- Sprung plunger inside a wire cutter's moving blade. It clamps copper wire against a hard, flat anvil just before the cut.
- Wire: 0.1 to 1.2 thick.
- Datum: the anvil's face with the blade closed and no wire between.
- Guide: bore of 8 in the blade, hardened after sizing, so it may shrink slightly. Its floor is 30 behind the datum.
- Spring on that floor: 20 free, 108 N/mm, with up to 4 of travel.
- A keeper pin, 2.5 across, crosses the bore 7.25 behind the datum and must hold the plunger in.
- Clamping force: at least 200 N on the finest wire, at most 380 N on the thickest.
- With the blade open, the plunger stands 1 ahead of its closed place.
- 80 a year; a wearing part.

The spring sets the length. A 12 mm plunger leaves it 18 mm when closed, so it presses with 2 × 108 = 216 N. A 1.2 mm wire pushes it back to 16.8 mm and 346 N, inside the limit.

The keeper pin passes through a 5 mm cross hole centred 5 mm from the rear. The hole gives 2.5 mm of travel: 1 mm forward and 1.5 mm back from the closed place, so thick wire never drives the plunger against the pin. Beside the hole about 12.5 mm² of steel remains, which carries 346 N at 28 MPa.

It wears against wire and bore, so I turn it from O1, cross-drill, harden and grind it. The diameter is 7.92 mm; the 0.08 mm of play allows for the blade's bore moving in hardening. Both ends have 0.5 mm chamfers.

CAD program (CadQuery, mm):

```python
"""Grip jaw. Origin: middle of the rear face, where the spring presses. +Z points to the anvil, whose face is at z = 12 with the blade closed and no wire between."""

import cadquery as cq

GRIP_JAW = (8, 12)
GRIP_EYE = 5
GRIP_EYE_Z = 5
LEAD_IN = 0.5  # chamfer on both ends
HARD_PLAY = 0.08  # of a plunger in a bore that is hardened after it is sized

eye = (
    cq.Workplane("YZ", origin=(-GRIP_JAW[0] / 2, 0, GRIP_EYE_Z))
    .circle(GRIP_EYE / 2)
    .extrude(GRIP_JAW[0])
)

result = (
    cq.Workplane("XY")
    .circle((GRIP_JAW[0] - HARD_PLAY) / 2)
    .extrude(GRIP_JAW[1])
    .edges("%CIRCLE")
    .chamfer(LEAD_IN)
    .cut(eye)
)
```
